- Closes the underside of a grapple's boom between its two upright side plates, and ties them together.
- Datum: the swing pin at the boom's tip; y toward the tractor, z up.
- The side plates stand 74 mm apart. Their lower edge runs from (325, -77) toward (745, -245), then down to (778, -425); the corner at (745, -245) is rounded to a radius of 230 mm.
- The boom stands on a beam with its top at z = -425. A 30 mm hole in that top, centred at y = 854, drains the zinc from between floor and deck.
- A hose deck lies above, its underside passing (200, -23), (410, -31), (690, -145) and (894, -317).
- The hanging link swings in under the boom: stay beyond y = 185.
- Load: a slanting pull puts up to 7 kN sideways on the boom's tip.
- Outdoors, wet; the boom is galvanised after welding.
- 300 a year.

A sideways pull tries to shear the two side plates past each other. A floor welded to both makes them work together.

It is one strip of 8 mm S355, 74 mm wide, laser-cut and folded twice, by about 19° and 42°. Three separate plates would follow the same line but need two more cross welds. Both bends have an inside radius of 18 mm.

The strip starts at y = 200, clear of the swinging link, and ends on the beam at y = 810. Along the sloping length its underside lies about 10 mm above the side plates' edges. That leaves a ledge for a fillet weld from below, and the edges shield the weld from logs. On the steep last length the ledge narrows to about 5 mm, so the fillet's leg is at most 5 mm there. The hose deck stays clear above it.

CAD program (FreeCAD, mm):

```python
"""Boom floor. The origin is the middle of its front lower edge, and y runs along its first length.

FLOOR_PATH and BEAM_TOP give heights on a scale that has the swing pin at 925.
"""

import FreeCAD as App
import Part
from FreeCAD import Vector
import math

SHEET, SHEET_R = 8, 18
BEAM_TOP = 500
BOOM_GAP = 74
FLOOR_PATH = [(200, 864), (330, 857), (710, 705), (810, BEAM_TOP)]


def setback(radius, angle):
    return radius * math.tan(math.radians(abs(angle)) / 2)


def heading(a, b):
    return math.degrees(math.atan2(b[1] - a[1], b[0] - a[0]))


def direction(angle):
    """The unit vector in the YZ plane at angle from y towards z."""
    return Vector(0, math.cos(math.radians(angle)), math.sin(math.radians(angle)))


path = FLOOR_PATH
width = BOOM_GAP
t = SHEET

slopes = [heading(a, b) for a, b in zip(path, path[1:])]
bends = [0, *[b - a for a, b in zip(slopes, slopes[1:])], 0]

# The side profile: the path is the lower face, and every bend goes down
start, slope = Vector(-width / 2, 0, 0), 0
lower, upper = [], []
for a, b, before, after in zip(path, path[1:], bends, bends[1:]):
    flat = math.dist(a, b) - setback(SHEET_R, before) - setback(SHEET_R, after)
    up = direction(slope + 90)
    end = start + direction(slope) * flat
    lower.append(Part.LineSegment(start, end).toShape())
    upper.append(Part.LineSegment(start + up * t, end + up * t).toShape())
    if after:
        centre = end - up * SHEET_R
        spokes = [direction(slope + 90 + turn) for turn in (0, after / 2, after)]
        lower.append(Part.Arc(*[centre + s * SHEET_R for s in spokes]).toShape())
        upper.append(Part.Arc(*[centre + s * (SHEET_R + t) for s in spokes]).toShape())
        start = centre + spokes[-1] * SHEET_R
        slope += after

front = Part.LineSegment(Vector(-width / 2, 0, t), Vector(-width / 2, 0, 0)).toShape()
back = Part.LineSegment(end, end + up * t).toShape()
profile = Part.Wire([*lower, back, *reversed(upper), front])

result = Part.Face(profile).extrude(Vector(width, 0, 0))
Part.show(result)
```
